- Closes the underside of a hydraulic vane rotator and carries everything that hangs from it.
- Datum: the face on which the stator stands, 105 mm in diameter and to be centred.
- A 70 mm rotor turns 0.04 mm above that face; its 40 mm shaft passes down and needs side support.
- Thrust bearing 40 × 60 × 13 mm, with a 2.04 mm shim on top, level with the rotor's underside.
- Six M8 screws on a 116 mm circle come from below. An 8 mm dowel sticks out 6.5 mm at 42.5 mm radius, in line with one of the screws.
- A dirt ring on the shaft begins 49 mm below the datum, with a 7 mm high V-ring on it that seals against this part.
- Loads: 9.8 kN hanging, plus 12.3 kN of oil thrust; oil at 175 bar.
- 300 a year, outdoors.

Bearing, shaft and stator must share one axis, so a single piece holds all three. A stepped round body with a deep bore suits sand casting in ductile iron, and pilot, running face, pocket and journal are then turned in one chucking.

The stator drops into a recess 105 mm wide and 3 mm deep. The bearing's pocket is 15 mm deep, which with the shim gives the 0.04 mm under the rotor. Only its last 4 mm is bored to 60 mm; above that it opens to 61 mm, so the bearing goes in easily. Under it lie 15 mm of iron before the seal's groove begins, to carry the 22 kN.

Below is the 40 mm journal, then a groove for a standard 40 × 50 mm pressure seal. A recess at the bottom gives the V-ring its face, 42 mm below the datum. The flange is 134 mm across, which just holds the sunk screw heads. An O-ring groove in the running face seals the stator.

The model, in build123d:

```python
"""Bottom cover."""

import math
from build123d import *

BASE = (Align.CENTER, Align.CENTER, Align.MIN)
LEAD = 0.5  # lead-in chamfer
STATOR_D = 105
FLANGE_D, FLANGE_T, PILOT = 134, 23, 3  # the stator is a transition fit in the pilot, which centres it
FLANGE_BACK = FLANGE_T - PILOT
DRAFT, CAST_R = 1.5, 3
SCREW_CIRCLE = 116
SCREW_COUNT = 6
SCREW_HOLE = 8.5
SCREW_SINK_D = 13.5
SCREW_SINK = 8.5
FACE_RING_D = 98
FACE_GROOVE_W = 3
FACE_GROOVE_DEPTH = 1.5
DOWEL_R = 42.5
DOWEL_HOLE = 8.2
DOWEL_DEPTH = 7
CONE_TOP_D, CONE_END_D, BOTTOM_DEPTH = 96, 74, 45
JOURNAL_D = 40
BEARING_D = 60
POCKET_D, POCKET_DEPTH, POCKET_SEAT_L = 61, 15, 4
SHAFT_SEAL_D, SHAFT_SEAL_GROOVE, SHAFT_SEAL_AT = 50, 8, 38
V_RECESS_D = 56
V_RECESS = 3


def polar(radius, degrees):
    return radius * math.cos(math.radians(degrees)), radius * math.sin(math.radians(degrees))


def from_front(radius, degrees):
    """A place on the rotator, by its angle from the front."""
    return polar(radius, degrees - 90)


def rims(part, diameter, *heights):
    """The round edges of that diameter about the z axis, at those heights."""
    return [e for e in part.edges().filter_by(GeomType.CIRCLE)
            if abs(2 * e.radius - diameter) < 0.01 and any((e.arc_center - Vector(0, 0, z)).length < 0.01 for z in heights)]


def groove(floor_d, rim_d, start, width):
    """Cuts a ring groove about the z axis."""
    with BuildPart(mode=Mode.PRIVATE) as ring:
        with BuildSketch(Plane.XY.offset(start)):
            Circle(max(floor_d, rim_d) / 2)
            Circle(min(floor_d, rim_d) / 2, mode=Mode.SUBTRACT)
        extrude(amount=width)
    add(ring.part, mode=Mode.SUBTRACT)


SCREW_PLACES = [from_front(SCREW_CIRCLE / 2, k * 360 / SCREW_COUNT) for k in range(SCREW_COUNT)]
DOWEL_PLACE = from_front(DOWEL_R, 0)
SLOPE = math.tan(math.radians(DRAFT))


def bottom_cover_casting():
    with BuildPart() as cover:
        with BuildSketch(Plane.XZ) as section:
            Polygon((0, PILOT), (0, -BOTTOM_DEPTH), (CONE_END_D / 2, -BOTTOM_DEPTH), (CONE_TOP_D / 2, -FLANGE_BACK),
                    (FLANGE_D / 2 - SLOPE * FLANGE_T, -FLANGE_BACK), (FLANGE_D / 2, PILOT), align=None)
            fillet([v for v in section.vertices() if v.X > 0 and v.Y < 0], CAST_R)
        revolve(axis=Axis.Z)
    return cover.part


with BuildPart() as cover:
    add(bottom_cover_casting())
    Cylinder(STATOR_D / 2, PILOT, align=BASE, mode=Mode.SUBTRACT)
    Hole(POCKET_D / 2, POCKET_DEPTH - POCKET_SEAT_L)
    Hole(BEARING_D / 2, POCKET_DEPTH)  # H7
    Hole(JOURNAL_D / 2)
    chamfer(rims(cover, STATOR_D, PILOT) + rims(cover, JOURNAL_D, -POCKET_DEPTH), LEAD)
    groove(SHAFT_SEAL_D, JOURNAL_D - 1, -SHAFT_SEAL_AT, SHAFT_SEAL_GROOVE)
    groove(FACE_RING_D - FACE_GROOVE_W, FACE_RING_D + FACE_GROOVE_W, -FACE_GROOVE_DEPTH, FACE_GROOVE_DEPTH)
    with Locations((0, 0, -BOTTOM_DEPTH)):
        Hole(V_RECESS_D / 2, V_RECESS)
    with Locations(DOWEL_PLACE):
        Hole(DOWEL_HOLE / 2, DOWEL_DEPTH)
    with Locations(Plane.XY.offset(-FLANGE_BACK).rotated((180, 0, 0))):
        with Locations(*SCREW_PLACES):
            CounterBoreHole(SCREW_HOLE / 2, SCREW_SINK_D / 2, SCREW_SINK, 2 * FLANGE_T)

result = cover.part
```
